This panel closes the tail of a small outdoor delivery cart against rain. One is needed a year. Datum: x from the centreline, positive to the cart's left, z from the ground, mm.
- It sits on four M5 posts at x ±247, z 280 and 470.
- The painted side shells end at x ±262 and z 552, with a 30 mm radius along the top rear edge. Match their shape and colour.
- A deck seal 37 mm ahead of the outer face rises to z 550.3 and wants 1 to 2 mm of squeeze.
- The lower edge is level with the front band, z 172.
- Hatch: 236 x 166, centred at x 0, z 385; hinge screws M4 at x −133, z 323, 347, 423, 447. A frame cemented behind the panel covers the gap round the hatch.
- 80 mm fan at (−187, 400), holes 71.5 apart. Isolator at (185, 420), neck 32, M4 at ±24. XLR D socket at (185, 345). 16 mm button at (185, 478).
- A lever pivots at x 0, z 241. Its 14 mm grip hangs 33 below that, and swings up as far above it to release the brakes. The panel must lift off over it while it hangs.

For one panel a forming plug isn't worth making, since the shape is flat but for one bend. I rout it from 3 mm ABS, with every opening in the flat, bend it hot over a form and paint it to match. A laser would melt the edges, and ABS gives off poisonous fumes under it.

It is 520 mm wide, which leaves 2 mm to each side shell. The bend has a 30 mm outside radius, and the top runs 46 mm forward, 9 mm past the seal's line. Its underside lies at z 549, so it squeezes the seal by 1.3 mm and rain runs off behind it.

The hatch opening is 240 x 170 mm, 2 mm clear all round. The lever gets an 18 mm wide slot from z 201 to 265: the grip passes with 2 mm on each side, and the panel comes off without touching the lever, as long as that is down. Lifted, the grip reaches past the slot's top and would catch. The fan breathes through a 76 mm hole. The four post holes are slots, 7 mm long in x but only 5.5 mm high, with 18 mm washers under the screws' heads. Round 5.5 mm holes would allow for small errors in the frame, but not for heat. Over the 494 mm between the posts, ABS grows about 0.9 mm more than the aluminium frame in 30 degrees, and such holes give only 0.5 mm, so the panel would bow in the sun. The slots give 2 mm. Their screws have a locking patch and are tightened only lightly, so that the panel can slide under the washers. At worst it sits 1 mm to one side, which still leaves 1 mm at the side shell and beside the lever's grip. Round 7 mm holes would let the panel sit 1 mm too high or too low, and the seal's squeeze could then be anything from 0.3 to 2.3 mm.

CAD program (CadQuery, mm):

```python
"""Rear panel. Hot-bent at the top to the side shells' radius, where it laps over the deck's seal; it ends level with the band, well above the floor."""

import cadquery as cq

HALF_WIDTH = 300
TAIL_Y = 520
RIM_Z = 552
SEAM = 2
WALL = 3  # ABS after forming
SIDE_DEPTH = 38
EDGE_R = 30
BAND_LOW = 172
BAND_TOP = 271
HATCH_W = 240
HATCH_H = 170
HATCH_Z = 385
HATCH_GAP = 2
HINGE_PITCH = 100
HINGE_HOLES = (14, 24)
FAN_AT = (-187, 400)
FAN_PITCH = 71.5
VENT_D = 76
ISOLATOR_AT, CHARGE_AT, RESET_AT, RESET_D, PANEL_SCREW_Z = (185, 420), (185, 345), (185, 478), 16, (280, 470)
PROFILE = 30
HALF = PROFILE / 2
POST_X = 247
CROSS_Z = BAND_TOP - WALL - HALF
FREEWHEEL_PIVOT = (15, -12)
RIM_HALF = HALF_WIDTH - SIDE_DEPTH - SEAM
PANEL_LAP = 10
DECK_REAR = 484
SIDES = (1, -1)
CLEAR = {3: 3.4, 4: 4.5, 5: 5.5, 6: 6.6, 8: 9}


def on_tail(points):
    """A workplane on the outer face, facing inward, with points (x, z)."""
    return cq.Workplane("XZ", origin=(0, TAIL_Y, 0)).pushPoints(points)


def holes(points, d):
    return on_tail(points).circle(d / 2).extrude(WALL)


HINGE_X = -HATCH_W / 2 + HATCH_GAP / 2
HINGE_SCREWS = [
    (HINGE_X - HINGE_HOLES[0], HATCH_Z + i * HINGE_PITCH / 2 + j * HINGE_HOLES[1] / 2) for i in SIDES for j in SIDES
]
ISOLATOR_SCREWS = [(ISOLATOR_AT[0] + s * 24, ISOLATOR_AT[1]) for s in SIDES]
XLR_HOLES = [(s * 9.5, -s * 12) for s in SIDES]  # XLR D series
CHARGE_SCREWS = [(CHARGE_AT[0] + x, CHARGE_AT[1] - y) for x, y in XLR_HOLES]
FAN_SCREWS = [(FAN_AT[0] + i * FAN_PITCH / 2, FAN_AT[1] + j * FAN_PITCH / 2) for i in SIDES for j in SIDES]
PANEL_SCREWS = [(s * POST_X, z) for s in SIDES for z in PANEL_SCREW_Z]
PANEL_SLOT = 7  # length in x, as ABS grows more than the aluminium frame; 18 mm washers cover the slots

panel = (
    cq.Workplane("YZ")
    .moveTo(TAIL_Y, BAND_LOW)
    .lineTo(TAIL_Y, RIM_Z - EDGE_R)
    .tangentArcPoint((TAIL_Y - EDGE_R, RIM_Z), relative=False)
    .lineTo(DECK_REAR - PANEL_LAP, RIM_Z)
    .lineTo(DECK_REAR - PANEL_LAP, RIM_Z - WALL)
    .lineTo(TAIL_Y - EDGE_R, RIM_Z - WALL)
    .tangentArcPoint((TAIL_Y - WALL, RIM_Z - EDGE_R), relative=False)
    .lineTo(TAIL_Y - WALL, BAND_LOW)
    .close()
    .extrude(RIM_HALF, both=True)
)

hatch = on_tail([(0, HATCH_Z)]).rect(HATCH_W, HATCH_H).extrude(WALL).edges("|Y").fillet(10)
lever_slot = on_tail([(0, CROSS_Z + FREEWHEEL_PIVOT[1] - 8)]).slot2D(64, 18, 90).extrude(WALL)

result = (
    panel.cut(hatch)
    .cut(lever_slot)  # for the freewheel lever
    .cut(holes([FAN_AT], VENT_D))
    .cut(holes([RESET_AT], RESET_D + 0.2))
    .cut(on_tail(PANEL_SCREWS).slot2D(PANEL_SLOT, CLEAR[5]).extrude(WALL))
    .cut(holes(FAN_SCREWS, CLEAR[5]))
    .cut(holes(HINGE_SCREWS + ISOLATOR_SCREWS, CLEAR[4]))
    .cut(holes(CHARGE_SCREWS, CLEAR[3]))
    .cut(holes([ISOLATOR_AT], 33))
    .cut(holes([CHARGE_AT], 24))
)
```
